A soft paddle wheel lifts the balls in a table tennis robot. This part carries the wheel and connects it to the motor. Distances run along the axis from the wheel's middle.

- Wheel: 12 mm wide, elastic, with five paddles on a ring 23 mm across. It is pushed on from the motor's side.
- Motor, on the right: a 6 mm shaft with a flat 2.5 mm from its axis. The flat runs from 21.6 down to the shaft's end at 6 mm.
- Right wall: inner face at 22 mm.
- Left wall, ABS: a plain bearing hole of 8.25 mm, from 18 to 24.5 mm.
- Drive: 18 rpm and 0.6 N m, at which the controller backs off.
- No lubrication, as grease would reach the balls.
- 5,000 a year, for indoor use.

The hub turns dry in an ABS hole and has to drive a soft wheel without tearing it. Acetal slides well without grease and is stiff enough for the keys. It is injection moulded, so keys, flange, journal and D-bore come out of one tool.

The shank is 11 mm across. Five keys, one under each paddle, reach out to 8.5 mm radius over the wheel's 12 mm width. At 0.6 N m they press with 600 / 7 = 86 N on 5 x 3 x 12 = 180 mm², about 0.5 MPa, which TPU or rubber bears easily.

A flange of 23 mm stops the wheel on the left. Beyond it the shank steps down to an 8 mm journal; its shoulder stands 0.3 mm off the bearing.

The D-bore takes the whole length of the shaft's flat and ends 0.5 mm beyond the shaft. A second bore from the left cores the journal and leaves a 3 mm web between the two.

CAD program (build123d, mm):

```python
"""Star hub."""

import math
from build123d import *

RIB_DRAFT = 0.6
COLUMN_WALL = 2.5
PADDLES = 5
PADDLE_HALF = 6
STAR_HUB = 11
STAR_RING = 23
STAR_KEY = 8.5
CHEEK = 22


def tan(angle):
    return math.tan(math.radians(angle))


def lean(height, draft=RIB_DRAFT):
    """How far a drafted face moves over that height."""
    return height * tan(draft)


CHEEK_OUT = CHEEK + COLUMN_WALL
ADD = Mode.ADD
CUT = Mode.SUBTRACT
APART = Mode.PRIVATE


def level(axis, at):
    return {"x": Plane.YZ.offset(at), "y": Plane.XZ.offset(-at), "z": Plane.XY.offset(at)}[axis]


def oblong(u0, u1, v0, v1, radius=0):
    return [(u0, v0, radius), (u1, v0, radius), (u1, v1, radius), (u0, v1, radius)]


def outline(corners, inset=0):
    """A sketch through corners (u, v) or (u, v, radius), with all edges moved inward by inset."""
    if sum(a[0] * b[1] - a[1] * b[0] for a, b in zip(corners, corners[1:] + corners[:1])) < 0:
        corners = corners[::-1]
    points, moved = [Vector(*c[:2]) for c in corners], []
    for k, corner in enumerate(corners):
        a, b = (points[k] - points[k - 1]).normalized(), (points[(k + 1) % len(points)] - points[k]).normalized()
        radius = corner[2] and max(corner[2] - inset * math.copysign(1, a.cross(b).Z), 1) if len(corner) > 2 else 0
        moved.append((points[k] + Vector(-a.Y - b.Y, a.X + b.X) * (inset / (1 + a.dot(b))), radius))
    with BuildSketch() as sketch:
        Polygon(*[point for point, _ in moved], align=None)
        for point, radius in moved:
            if radius:
                fillet(sketch.vertices().sort_by_distance(point)[0], radius)
    return sketch.sketch


def prism(axis, corners, start, end, inset=0, draft=0, mode=ADD):
    """Extrudes an outline along an axis; with draft it narrows toward the end."""
    plane = level(axis, start)
    if (level(axis, end).origin - plane.origin).dot(plane.z_dir) < 0:
        plane, corners = plane.reverse(), [(c[0], -c[1], *c[2:]) for c in corners]
    with BuildPart() as part:
        extrude(outline(corners, inset), abs(end - start), dir=(0, 0, 1), taper=draft)
    return feature(plane.location * part.part, mode)


def rib(axis, corners, root, tip, mode=ADD):
    """A drafted rib or pocket, given by its outline at the tip."""
    return prism(axis, corners, root, tip, -lean(abs(tip - root)), RIB_DRAFT, mode)


def pegs(axis, spots, root, tip, d, mode=ADD, draft=RIB_DRAFT, within=None):
    """Round bosses or cored holes, d across at the tip."""
    made, length = [], abs(tip - root)
    for spot in spots:
        start, end = (level(axis, at).from_local_coords(spot) for at in (root, tip))
        plane = Plane(start, z_dir=end - start)
        peg = Solid.make_cone(d / 2 + lean(length, draft), d / 2, length, plane) if draft else Solid.make_cylinder(d / 2, length, plane)
        made.append(feature(peg & within if within else peg, mode))
    return made


def holes(axis, spots, start, end, d, mode=CUT):
    return pegs(axis, spots, start, end, d, mode, 0)


def feature(shape, mode):
    if mode != APART:
        add(shape, mode=mode)
    return shape


def flatted(d, flat):
    """A round section with a flat toward +u."""
    with BuildSketch() as sketch:
        Circle(d / 2)
        with Locations((flat + d / 2, 0)):
            Rectangle(d, d, mode=CUT)
    return sketch.sketch


def flatted_bore(d, flat, floor, mouth):
    """A drafted bore along z for a shaft with a flat."""
    play = lambda z: 0.05 + lean(z - floor)
    loft([Pos(Z=z) * flatted(d + 2 * play(z), flat + play(z)) for z in (floor, mouth)], ruled=True, mode=CUT)


def star_core(play=0):
    """The hub's shank with its keys, one under each paddle."""
    with BuildPart() as core:
        pegs("z", [(0, 0)], -PADDLE_HALF, CHEEK - 0.4, STAR_HUB + 2 * play)
        for k in range(PADDLES):
            add(Rot(Z=k * 360 / PADDLES) * rib("z", oblong(4, STAR_KEY, -1.1, 1.1, 0.5), -PADDLE_HALF, PADDLE_HALF, APART))
    return core.part


with BuildPart() as hub:
    add(star_core())
    holes("z", [(0, 0)], -PADDLE_HALF, -PADDLE_HALF - 2.5, STAR_RING, ADD)
    pegs("z", [(0, 0)], -PADDLE_HALF, -17.7, STAR_HUB)
    pegs("z", [(0, 0)], -17.7, -CHEEK_OUT + 0.5, 8)
    pegs("z", [(0, 0)], -CHEEK_OUT, 2.5, 4.2, CUT)
    flatted_bore(6, 2.5, 5.5, CHEEK)  # 6 mm D-shaft

result = hub.part
```
